We have a vertical mast tube, 60.3 mm outside, and need a level arm from it to the support of a camera tracker. Datum is the point where your axis crosses the mast's, 2,880 mm above the deck. At 655 mm from it your part meets a short riser, which leans 9° outward from the vertical and will be cut from the same tube as yours. Both joints are welded. The mast tube's open end is 24 mm above the datum; a 6 mm cap is bonded on it after welding.

Seven cables, a bundle 17 mm across, come out of a 25 mm hole in the mast on your axis and go on up the riser. Riser, mounting plate and tracker weigh about 6.5 kg together, centred 680 mm from the mast. Nothing else loads the arm, but every bit of sag or shake ends up in the measurement. Indoors, painted. 40 a year.

Round tube suits both joints and hides the cables. At 51 × 3.2 mm it is narrower than the mast, so its end can be notched to wrap the 60.3 mm tube. Its top is 25.5 mm above the axis, 1.5 mm past a mast tube that ends at 24 mm: for about 17 mm across the top the weld would have no wall to lie on and would get in the cap's way. So the mast's designer is asked to make that tube 10 mm longer at the top. Its open end is then 34 mm above the datum, which leaves 8.5 mm above the boom for a weld all round. Until the mast has that longer tube, the boom mustn't be welded on. The 44.6 mm bore leaves plenty of room for the bundle.

The load is small: 6.5 kg at 0.68 m and the tube's own 2.4 kg give about 50 N m at the mast, or 9 MPa. Stiffness is the reason for the section: the end sags by about 0.2 mm, a steady amount that calibration takes out.

From boom to riser the axis turns by 81°. Cutting both at half of that, 40.5° off square, makes the two oval ends match, and the cables pass through an open corner. S235 stock tube needs only a saw cut and a notch, which is cheap at 40 a year and welds well.

The model, in build123d:

```python
"""Boom."""

import math
from functools import cache
from types import SimpleNamespace as Sizes
from build123d import *

WAYS = {"+X": (1, 0, 0), "-X": (-1, 0, 0), "+Y": (0, 1, 0), "-Y": (0, -1, 0), "+Z": (0, 0, 1), "-Z": (0, 0, -1)}
CUT = Mode.SUBTRACT


def point(axis, level, u=0, v=0):
    """The point at that level along an axis; u and v are the other two coordinates, in the order x, y, z."""
    return {"X": (level, u, v), "Y": (u, level, v), "Z": (u, v, level)}[axis[-1]]


def facing(way, level, at=(0, 0)):
    """The place whose z looks that way."""
    return Plane(point(way, level, *at), (0, 1, 0) if way[-1] == "X" else (1, 0, 0), WAYS[way]).location


def polar(r, angle, about=(0, 0)):
    return about[0] + r * math.cos(math.radians(angle)), about[1] + r * math.sin(math.radians(angle))


def grid(us, vs):
    return [(u, v) for u in us for v in vs]


def corners(wide, high, about=(0, 0)):
    return grid((about[0] - wide / 2, about[0] + wide / 2), (about[1] - high / 2, about[1] + high / 2))


def rectangle(u0, u1, v0, v1, r=0):
    return [(u0, v0, r), (u1, v0, r), (u1, v1, r), (u0, v1, r)]


# The mast tube's top, 2920 with its cap, includes the 10 mm asked for, so that the boom can be welded all round
MAST = Sizes(foot=(250, 20), pad=20, socket=16, play=0.6, bolts=corners(200, 200), post=(70, 4, 1385), tube=(60.3, 4, 2920), lap=120, boom=(51, 3.2, 655, 2880),
             riser=(172, 9), head=(140, 108, 6), screws=corners(116, 56))
MITRE_CUT = (90 - MAST.riser[1]) / 2


@cache
def face_of(points):
    edges, ends = [], []
    for before, (u, v, *radius), after in zip(points[-1:] + points[:-1], points, points[1:] + points[:1]):
        p = Vector(u, v)
        a, b = (Vector(*before[:2]) - p).normalized(), (Vector(*after[:2]) - p).normalized()
        if radius and radius[0]:
            half = math.radians(a.get_angle(b)) / 2
            run = radius[0] / math.tan(half)
            ends.append((p + a * run, p + (a + b).normalized() * (radius[0] / math.sin(half) - radius[0]), p + b * run))
        else:
            ends.append((p, None, p))
    for (start, middle, end), following in zip(ends, ends[1:] + ends[:1]):
        if middle is not None:
            edges.append(Edge.make_three_point_arc(start, middle, end))
        if (following[0] - end).length > 1e-6:
            edges.append(Edge.make_line(end, following[0]))
    return Face(Wire(edges))


def outline(points):
    """A face from corners (u, v) or (u, v, radius)."""
    return face_of(tuple(tuple(p) for p in points))


def rod(axis, d, a, b, at=(0, 0), mode=Mode.ADD):
    """A boss or a bore from level a to level b along an axis."""
    with Locations(facing("+" + axis, (a + b) / 2, at)):
        return Cylinder(d / 2, abs(b - a), mode=mode)


def turned(profile, axis="Z", at=(0, 0), mode=Mode.ADD):
    """Revolves a section (r, level) about an axis."""
    face = outline(profile).moved(facing("+" + axis, 0, at) * Plane.XZ.location)
    return revolve(face, Axis(point(axis, 0, *at), WAYS["+" + axis]), mode=mode)


d, wall, length, _ = MAST.boom
with BuildPart() as boom:
    turned(rectangle(d / 2 - wall, d / 2, 0, length + d), "X")
    rod("Z", MAST.tube[0], -d, d, mode=CUT)
    split(bisect_by=Plane((length, 0, 0), z_dir=point("Y", 0, *polar(1, MITRE_CUT))), keep=Keep.BOTTOM)

result = boom.part
```
